- The main link of a six-axis palletizing robot, from shoulder to elbow. 1,500 a year.
- Datum: the shoulder axis. x right, y forward, z up the arm.
- Shoulder gearbox, on the right: output face at x −129, 250 mm across, eighteen M16 threads on a 190 mm circle.
- Elbow gearbox, also on the right: axis at z 1,075, face at x −171, 220 mm across, fifteen M16 threads on 184 mm.
- Balancer eye: 50 mm wide, centred at x −225, y −190, z 0, on a 35 mm pin. It pulls up to 31 kN.
- A fixed buffer, 54 mm across, 212 mm from the shoulder axis, at x −96 to −141, 52° below forward. It must stop the arm 78° forward and 62° back, at 58 kN.
- From 151 to 410 mm from its axis the elbow's case sweeps past, right of x −142. Its buffer, on a 211 mm radius, reaches x −185 and must meet the arm at both ends of travel.
- Cables of 26 and 12 mm cross from the left side to the right at z 660.
- Shoulder moment: 9,200 N m held, 12,250 at peak.

The arm bends in one plane but is loaded off its middle, so it also twists. A closed box suits both. At z 580 it is 182 × 204 mm with 13 mm walls. The rear face slopes by 30 mm, which costs some of that depth, but even the whole 9,200 N m gives only about 21 MPa there, and the size buys stiffness.

Ductile iron, sand cast round a core, gives box, hubs and lugs in one piece. Round openings in the walls support the core and later let the cables in on the left and out on the right.

Both gearboxes sit in 7 mm deep recesses that face the same way, so they are milled in one set-up and stay parallel. Screws pass 45 mm of iron from the left. At 120 kN each, the shoulder's eighteen grip about 30,800 N m with a friction of 0.15.

Two lugs, 58 mm apart, straddle the balancer's eye with 4 mm at each side. Two more on the shoulder hub meet the buffer. Beside the elbow's case the wall keeps to x −146, and the arm's front and rear faces meet the elbow's buffer.

The model, in build123d:

```python
"""Lower arm."""

from functools import cache
from math import cos, radians, sin, tan
from typing import NamedTuple
from build123d import *

X, Y, Z, O = Vector(1, 0, 0), Vector(0, 1, 0), Vector(0, 0, 1), Vector(0, 0, 0)
METRIC = {4: (0.7, 4.5, 7, 3), 5: (0.8, 5.5, 8.5, 4), 6: (1, 6.6, 10, 5), 8: (1.25, 9, 13, 6), 10: (1.5, 11, 16, 8),
          12: (1.75, 13.5, 18, 10), 16: (2, 17.5, 24, 14), 20: (2.5, 24, 30, 17), 24: (3, 26, 36, 19)}
CIRCLIPS = {17: (16.2, 1, 21), 20: (19, 1.2, 23.4), 45: (42.5, 1.75, 52), 47: (49.5, 1.75, 41), 55: (58, 2, 49), 85: (87, 2.5, 80.2), 90: (92, 2.5, 85.2)}
LEAD = 0.5  # lead-in chamfer
EDGE = 0.4  # chamfer on cut edges that a hand meets
FACE_DEPTH = 2.3
FACE_WIDTH = 4
POINT = 140  # drill point


def frame(at, z, x=None):
    """A place with its z along an axis."""
    return Location(Plane(at, x_dir=x or (Y if abs(z.X) > 0.9 else X), z_dir=z))


def spot(place, *point):
    return (place * Pos(*point)).position


def way(place, direction):
    return spot(place, direction) - place.position


def polar(radius, angle):
    return radius * cos(radians(angle)), radius * sin(radians(angle))


def circle_of(place, pcd, angles, z=0):
    return [spot(place, *polar(pcd / 2, a), z) for a in angles]


def evenly(count, first=0):
    return [first + 360 * k / count for k in range(count)]


class Holes(NamedTuple):
    """Drilled from the points against out. tap: length of thread; jig: drilled in a jig; sunk: its mouth lies open, and is countersunk there."""
    at: list
    out: Vector
    d: float
    depth: float
    tap: float = 0
    ream: bool = False
    flat: bool = False
    jig: bool = False
    sunk: bool = False


class Seat(NamedTuple):
    """A round cut with its floor at a point. island: what stays in its middle; fit: finished to H7 or h7, with a lead-in; ramp: length and angle of a seal's lead-in."""
    at: Vector
    out: Vector
    d: float
    height: float
    island: float = 0
    fit: bool = False
    ramp: tuple = ()


class Facing(NamedTuple):
    """A milled face between two corners, with the cutter's radius."""
    low: tuple
    high: tuple
    out: Vector
    radius: float
    height: float = 8


class Groove(NamedTuple):
    """For a circlip in a bore; at: its inner flank."""
    at: Vector
    out: Vector
    bore: float


class Gland(NamedTuple):
    """For an O-ring in a face."""
    at: Vector
    out: Vector
    bore: float


class Rim(NamedTuple):
    """The chamfered outer edge of a round face, or the mouth of a round recess."""
    at: Vector
    out: Vector
    d: float
    mouth: bool = False


class Bolts(NamedTuple):
    """Cap screws of class 12.9. at: where they cross the joint face; out: toward the heads; grip: what they clamp."""
    size: int
    length: int
    grip: float
    at: list
    out: Vector

    def heads(self):
        return [p + self.out * self.grip for p in self.at]

    def clear(self, from_face=False, past=1, **how):
        at, out = (self.at, -self.out) if from_face else (self.heads(), self.out)
        return Holes(at, out, METRIC[self.size][1], self.grip + past, **how)

    def tapped(self, through=0, **how):
        pitch = METRIC[self.size][0]
        thread = max(through, self.length - self.grip) + 2 * pitch
        return Holes(self.at, self.out, self.size, thread + 2 * pitch, thread, **how)

    def seen_from(self, place):
        back = place.inverse()
        return self._replace(at=[spot(back, p) for p in self.at], out=way(back, self.out))


class Reducer(NamedTuple):
    """Diameters; then depths behind the output face: case, flange front and back, end."""
    carrier: float
    core: float
    body: float
    flange: float
    spigot: float
    nose: float
    front: float
    back: float
    length: float
    input: float


SHOULDER_OUT, SHOULDER_UP = 312, 670
LOWER_ARM = 1075
ELBOW_OFFSET = 225
FOREARM = 1280
J2_FORWARD, J2_BACK = 76, 60
SHOULDER = Vector(0, SHOULDER_OUT, SHOULDER_UP)
J2 = Reducer(250, 208, 276, 325, 270, 10, 69, 99, 135, 46)
J3 = Reducer(220, 184, 246, 295, 240, 10, 66, 96, 131, 46)
J4 = Reducer(160, 140, 182, 221, 182, 3, 36, 58, 74, 48)
J1_AT = frame(Z * 110, -Z)  # output faces, each in the frame of its joint
J2_AT = frame(X * -129, -X)
J3_AT = frame(X * -171, -X)
J4_AT = frame(Y * -180, Y)
J3_ON_ARM = Pos(0, 0, LOWER_ARM) * J3_AT
J4_ON_FOREARM = Pos(0, FOREARM, 0) * J4_AT
J2_OUTPUT = Bolts(16, 70, 45, circle_of(J2_AT, 190, evenly(18)), -X)
J3_OUTPUT = Bolts(16, 70, 45, circle_of(J3_ON_ARM, 184, [a + b for a in evenly(3, 30) for b in (-36, -18, 0, 18, 36)]), -X)
STOCK = 3  # on machined faces of castings
DRUM_RIM = 259
PIVOT = Vector(-225, -200, SHOULDER_UP)  # the balancer's middle
J2_MOTOR_AT = frame(SHOULDER + X * 33, X, -Y)
J2_STOP = (212, -52)
OVERRUN = 2
BUFFER = (54, 45)
CRANK = 190
PIN = 35
LUGS = ((PIVOT.X + 29, -165), (PIVOT.X - 29, -300))  # inner and outer face of each
EYE_PIN_AT = frame(Vector(LUGS[1][1] - 8, -CRANK, 0), X)


def pin_bolts(place):
    return Bolts(6, 20, 8, circle_of(place, 55, evenly(4, 45), 8), way(place, -Z))


ARM_ROWS = [(10, -310, -106, -92, 128, 30), (150, -330, -96, -62, 160, 44), (300, -330, -100, -52, 162, 36), (580, -330, -148, -44, 160, 30),
            (780, -316, -146, -52, 153, 26), (900, -263, -146, -76, 149, 16), (1050, -261, -146, -130, 136, 8)]
ARM_PARTING, ARM_WALL, ARM_FACE = -165, 13, -330
ARM_ROOM = [(60, -317, -102, -81, 139, 35), *ARM_ROWS[1:6], (1000, -262, -146, -115, 140, 11)]
SHOULDER_HUB = [(0, -75), (160, -75), (163, ARM_PARTING), (147, -174, 6), (143, -322, 8), (0, -322)]
ELBOW_HUB = [(0, -124), (145, -124, 3), (147, ARM_PARTING), (144, -266, 8), (0, -266)]
SHOULDER_SKIRT = [(0, -154), (58, -154, 8), (68, -126), (121, -126), (122, -119), (144, -119), (146, -70), (0, -70)]
ELBOW_HOLLOW = [(0, -226), (50, -226, 10), (66, -168), (106, -168), (107, ARM_PARTING), (102, -130), (0, -130)]
ELBOW_SKIRT = [(0, -161), (129, -161), (131, -120), (0, -120)]
SHOULDER_WELL = [(0, -301), (18, -301), (24, -177, 8), (119, -177, 3), (124, -335), (0, -335)]
ELBOW_WELL = [(0, -246), (66, -246, 10), (76, -219), (113, -219, 3), (119, -270), (0, -270)]
LUG = [(-100, 82), (-CRANK - 42, 36, 38), (-CRANK - 42, -36, 38), (-100, -82)]
FORK_FLOOR = 148  # between the lugs, from the axis
STOP_LUG = [(120, 0), (236, 0, 5), (236, 32, 8), (110, 80)]  # along the radius through the buffer, and back from the face that meets it
STOP_LUGS = ((J2_STOP[1] - J2_BACK - OVERRUN, -1), (J2_STOP[1] + J2_FORWARD + OVERRUN, 1))  # angle, side
CORE_WINDOWS = [(Vector(-310, 72, 310), -X, 37), (Vector(-310, 72, 460), -X, 30), (Vector(ARM_PARTING, 50, 660), X, 30)]  # place, way out, radius
GROMMET, GROMMET_AT = (70, 14), frame(CORE_WINDOWS[2][0] + X * 8, X)
ARM_BOSSES = [Vector(-322, y, 765) for y in (0, 124)]  # for a tool's hoses
CAP_SPOT = (22, 2)
CAP_AT = frame(X * -298, -X)
CAP_BOLT = Bolts(10, 40, 20 - CAP_SPOT[1], [CAP_AT.position], -X)
HARNESS_Y = 72
HOOD_AT = frame(Vector(ARM_FACE, HARNESS_Y, 385), -X)
HOOD_SHEET = 2
HOOD_BOLTS = Bolts(6, 12, HOOD_SHEET, [spot(HOOD_AT, x, y, 0) for x in (-63, 63) for y in (-105, 105)], -X)
CLAMP = (84, 20, 32)
ARM_CLAMPS = [frame(Vector(ARM_FACE, HARNESS_Y, z), -X) for z in (185, 555)]
BRACKET_SHEET = 6
ARM_BRACKET_AT = frame(Vector(-136, GROMMET_AT.position.Y, GROMMET_AT.position.Z - CLAMP[2] / 2), X, -Y)
ARM_BRACKET_BOLTS = Bolts(8, 20, BRACKET_SHEET, [spot(ARM_BRACKET_AT, x, y, 0) for x in (-30, 30) for y in (72, 106)], X)
ARM_BRACKET_PAD = (-50, 58, 50, 122)


def clamp_bolts(*places):
    return Bolts(6, 40, CLAMP[2], [spot(p, x, 0, 0) for p in places for x in (-34, 34)], way(places[0], Z))


GEAR_FRONT = 165
GEAR_LEFT = -138
SHAFT_LINE = Z * ELBOW_OFFSET
FOREARM_END = J4_ON_FOREARM.position.Y - J4.back
COLLAR = 111  # radius at the J4 reducer
BULKHEAD = 1008  # its front face closes the J4 reducer's grease room
BARREL_RIM = 105
J4_PORTS = [frame(Y * (BULKHEAD + 9) + s * COLLAR, s) for s in (-Z, Z)]
NIPPLE_SEAT = 20
NIPPLES = {"turret": [frame(Vector(-110, -95, 357), Z), frame(J2_MOTOR_AT.position + Z * 108, X)],
           "arm": [frame(Vector(-244, 0, LOWER_ARM), -X)],
           "elbow": [frame(Vector(GEAR_LEFT + 8, 100, 305), -X)],
           "forearm": J4_PORTS[:1]}
HUB_PORTS = [frame(Vector(-177, y, 0), -X) for y in (-42, 42)]
GLANDS = {"J1": Gland(J1_AT.position, Z, 200), "J2": Gland(J2_AT.position, X, 150), "J3": Gland(J3_ON_ARM.position, X, 144),
          "Forearm": Gland(SHAFT_LINE + Y * GEAR_FRONT, Y, 172), "J4": Gland(J4_AT.position, -Y, 128)}
J3_MARK = Vector(0, *polar(1, 200))
ZERO_MARKS = {"J1": (Y, (0, 340.5, 163), (0, DRUM_RIM, 212)), "J2": (Y, SHOULDER + (-18, 185, 0), (-88, 160.5, 0)),
              "J3": (J3_MARK, J3_MARK * 145.5 + (-134, 0, LOWER_ARM), J3_MARK * 178 - X * 107), "J4": (X, (COLLAR, FOREARM_END - 12, 0), (73, -171, 0)),
              "J5": (Y, (48, BARREL_RIM, 0), (117, 72, 0)), "J6": (-Y, (0, -87.5, -152), (0, -80, -208))}


def zero_mark(joint, link, place=Pos()):
    out, *points = ZERO_MARKS[joint]
    return Holes([spot(place.inverse(), Vector(points[link]))], way(place.inverse(), out), 6, 8, ream=True, flat=True, jig=True)


def outline(corners):
    with BuildSketch() as sketch:
        Polygon(*[c[:2] for c in corners], align=None)
        for c in corners:
            if len(c) > 2:
                fillet(sketch.vertices().sort_by_distance((*c[:2], 0))[0], c[2])
    face = sketch.face()
    return face if face.normal_at().Z > 0 else -face


def oblong(u0, v0, u1, v1, radius):
    return [(u0, v0, radius), (u1, v0, radius), (u1, v1, radius), (u0, v1, radius)]


def spun(profile, at=O, axis=Z):
    with BuildPart() as body:
        revolve(Plane.XZ * outline(profile), Axis.Z)
    return frame(at, axis) * body.part


def drawn(corners, plane, height, draft=1.5, edge=0):
    """A prism that narrows by its draft as it leaves the plane, with its far edge rounded."""
    face = plane * outline(corners)
    face = face if height > 0 else -face
    with BuildPart() as body:
        extrude(face, abs(height), taper=draft)
        if edge:
            fillet(body.faces().sort_by(Axis(O, face.normal_at()))[-1].edges(), edge)
    return body.part


def boss(at, axis, radius, height, edge=3):
    """A cast boss; radius: at its top."""
    return spun([(0, 0), (radius + height * tan(radians(2)), 0), (radius, height, edge), (0, height)], at, axis)


def sleeve(bore, outside, length, z=0):
    return spun([(bore / 2, z), (outside / 2, z), (outside / 2, z + length), (bore / 2, z + length)])


def drill_size(holes):
    return round(holes.d - METRIC[holes.d][0], 2) if holes.tap else holes.d


def cutters(cut):
    """The room that a machined feature takes."""
    if isinstance(cut, Holes):
        r = drill_size(cut) / 2
        tip = 0 if cut.flat else r / tan(radians((118 if cut.jig else POINT) / 2))
        mouth = [(r, -cut.tap), (cut.d / 2, -cut.tap)] if cut.tap else []
        mouth += [(cut.d / 2, -EDGE), (cut.d / 2 + EDGE + 0.5, 0.5)] if cut.sunk else [(cut.d / 2, 0.5)]
        hole = spun([(0, -cut.depth - tip), (r, -cut.depth), *mouth, (0, 0.5)])
        return [frame(p, cut.out) * hole for p in cut.at]
    if isinstance(cut, Groove):
        d, thick, _ = CIRCLIPS[cut.bore]
        return [frame(cut.at, cut.out) * sleeve(0, d, thick + 0.1)]
    if isinstance(cut, Gland):
        return [frame(cut.at, cut.out) * sleeve(cut.bore, cut.bore + 2 * FACE_WIDTH, FACE_DEPTH + 0.5, -FACE_DEPTH)]
    if isinstance(cut, Rim) and cut.mouth:
        return [spun([(cut.d / 2 + EDGE + 1, 1), (cut.d / 2 - 1, -EDGE - 1), (cut.d / 2 - 1, 1)], cut.at, cut.out)]
    if isinstance(cut, Rim):
        return [spun([(cut.d / 2 - EDGE - 1, 1), (cut.d / 2 + 1, -EDGE - 1), (cut.d / 2 + 1, 1)], cut.at, cut.out)]
    if isinstance(cut, Facing):
        place = frame((Vector(cut.low) + Vector(cut.high)) / 2, cut.out)
        u, v, _ = (abs(c) for c in spot(place.inverse(), cut.high))
        return [place * Solid.extrude(outline(oblong(-u, -v, u, v, cut.radius)), Z * cut.height)]
    r, core, h = cut.d / 2, cut.island / 2, cut.height
    lead, slope = (cut.ramp[0], tan(radians(cut.ramp[1]))) if cut.ramp else (LEAD, 1)
    if cut.fit and core:
        top = [(r, h + 0.5), (core - (lead + 0.5) * slope, h + 0.5), (core, h - lead)]
    elif cut.fit:
        top = [(r, h - lead), (r + (lead + 0.2) * slope, h + 0.2), (0, h + 0.2)]
    else:
        top = [(r, h), (core, h)]
    return [spun([(core, 0), (r, 0), *top], cut.at, cut.out)]


def machine(cuts):
    """Takes the features off the piece that is being built."""
    if cuts:
        add([room for cut in cuts for room in cutters(cut)], mode=Mode.SUBTRACT)


def blend(radius):
    """Fills the inside corner that the last feature made."""
    fillet(edges(Select.NEW), radius)


def spot_faces(bolts, d, depth=8):
    return Holes([p + bolts.out * depth for p in bolts.heads()], bolts.out, d, depth, flat=True)


def nipple_seat(place, wall, sunk=6):
    out = way(place, Z)
    return [Holes([place.position + out * sunk], out, NIPPLE_SEAT, sunk, flat=True), Holes([place.position], out, 6, max(wall, 16), 13)]


def port_holes(places, size, depth, tap=14):
    return [Holes([at.position], way(at, Z), size, depth, tap, jig=True) for at in places]


def casting(form, cores, cuts):
    with BuildPart() as piece:
        add(form)
        for core in cores:
            add(core, mode=Mode.SUBTRACT)
        machine(cuts)
    return piece.part


def open_edges(piece, at, out):
    """The sharp outside edges round the flat faces at this place, each with the face that falls away from it."""
    faces = [f for f in piece.faces().filter_by(GeomType.PLANE) if f.normal_at().dot(out) > 0.9999 and abs((f.center() - at).dot(out)) < 0.01]
    sides = {e: f for f in piece.faces() if (f.center() - at).dot(out) < -0.01 for e in f.edges()}
    return [(e, sides[e]) for f in faces for e in f.outer_wire().edges() if e in sides and sides[e].normal_at(e @ 0.5).dot(out) < 0.7
            and not piece.is_inside(e @ 0.5 + out - sides[e].normal_at(e @ 0.5))]


def side_at(x):
    return Plane.YZ.offset(x)


def arm_section(z, outer, inner, rear, front, bevel, wall=0):
    outer, inner, rear, front, r = outer + wall, inner - wall, rear + wall, front - wall, 3 if wall else 12
    return Plane.XY.offset(z) * outline([(outer, rear + bevel, r), (ARM_PARTING, rear), (inner, rear + 2, r), (inner, front - 2, r), (ARM_PARTING, front), (outer, front - 4, r)])


@cache
def arm_form():
    elbow = Z * LOWER_ARM
    with BuildPart() as form:
        loft([arm_section(*row) for row in ARM_ROWS], ruled=True)
        add(spun(SHOULDER_HUB, O, X))
        add(spun(ELBOW_HUB, elbow, X))
        add(drawn(LUG, side_at(ARM_PARTING), LUGS[1][1] - ARM_PARTING - STOCK, 1, 3))
        blend(5)
        for p in ARM_BOSSES:
            add(boss(p + X * 12, -X, 11, 12, 2))
        add(drawn(oblong(*ARM_BRACKET_PAD, 8), Plane(ARM_BRACKET_AT).offset(-14), 14 + STOCK, 5))
        for angle, side in STOP_LUGS:
            add(Rot(angle, 0, 0) * drawn([(u, side * (BUFFER[0] / 2 + v), *r) for u, v, *r in STOP_LUG], side_at(ARM_PARTING), 62, 1))
        for room, at in ((SHOULDER_SKIRT, O), (SHOULDER_WELL, O), (ELBOW_SKIRT, elbow), (ELBOW_WELL, elbow)):
            add(spun(room, at, X), mode=Mode.SUBTRACT)
    return form.part


@cache
def arm_cores():
    with BuildPart() as room:
        loft([arm_section(*row, ARM_WALL) for row in ARM_ROOM], ruled=True)
        add([spun([(0, -340), (142, -340), (146, ARM_PARTING), (158, -100), (0, -100)], O, X), frame(Vector(-340, 0, LOWER_ARM), X) * sleeve(0, 282, 240)], mode=Mode.SUBTRACT)
        for at, out, radius in CORE_WINDOWS:
            add(boss(at, out, radius, 60))
    with BuildPart() as fork:  # the gap between the lugs; above the eye its floor is flat, which leaves a bridge that feeds the outer lug
        with BuildSketch(side_at(LUGS[1][0])):
            with Locations((-CRANK, 0)):
                Rectangle(160, 190)
            Circle(FORK_FLOOR, mode=Mode.SUBTRACT)
            Rectangle(FORK_FLOOR, FORK_FLOOR, align=(Align.MAX, Align.MIN), mode=Mode.SUBTRACT)
        extrude(amount=LUGS[0][0] - LUGS[1][0])
    return [room.part, fork.part, spun(ELBOW_HOLLOW, Z * LOWER_ARM, X)]


WEB_HOLES = [Holes([Vector(x, 72, 600)], out, 6, 18, jig=True) for x, out in ((-329, -X), (-147, X))]
ARM_CUTS = [
    *port_holes(HUB_PORTS, 8, 25),
    *WEB_HOLES,
    Seat(X * -78, X, 330, 5),
    Rim(X * -78, X, 2 * SHOULDER_HUB[1][0]),
    Seat(J2_AT.position + X * 7, X, J2.body + 8, 5),
    Seat(J3_ON_ARM.position + X * 7, X, J3.body + 8, 5),
    Seat(J2_AT.position, X, J2.carrier, 7, fit=True),
    Seat(J3_ON_ARM.position, X, J3.carrier, 7, fit=True),
    GLANDS["J2"],
    GLANDS["J3"],
    zero_mark("J2", 1),
    zero_mark("J3", 0),
    J2_OUTPUT.clear(from_face=True, past=4),
    J3_OUTPUT.clear(from_face=True, past=4),
    spot_faces(J2_OUTPUT, 25, 4),
    spot_faces(J3_OUTPUT, 25, 4),
    Seat(CAP_AT.position, -X, 60, 5),
    CAP_BOLT.tapped(),
    *nipple_seat(NIPPLES["arm"][0], 20, 3),
    Seat(Vector(LUGS[1][1], -CRANK, 0), -X, 78, 5),
    Seat(Vector(LUGS[0][1] + 1, -CRANK, 0), -X, PIN, LUGS[0][1] + 1 - LUGS[1][1], fit=True),
    pin_bolts(EYE_PIN_AT).tapped(),
    Seat(GROMMET_AT.position, X, GROMMET[0], GROMMET[1]),
    Holes(ARM_BOSSES, -X, 8, 12.5, 10, jig=True, sunk=True),
    Facing(spot(ARM_BRACKET_AT, -62, ARM_BRACKET_PAD[1] - 4, 0), spot(ARM_BRACKET_AT, 62, ARM_BRACKET_PAD[3] + 6, 0), X, 10),
    ARM_BRACKET_BOLTS.tapped(),
    HOOD_BOLTS.tapped(through=ARM_WALL),
    clamp_bolts(*ARM_CLAMPS).tapped(through=ARM_WALL),
]
ARM_FACES = [(ARM_BRACKET_AT.position, X)]  # its edges lie open


def milled_arm():
    return casting(arm_form(), arm_cores(), ARM_CUTS)


piece = milled_arm()
faces = ARM_FACES

with BuildPart() as done:
    add(piece)
    for at, out in faces:
        chamfer([e for e, _ in open_edges(done.part, at, out) if e.length > 30], EDGE)

result = done.part
```
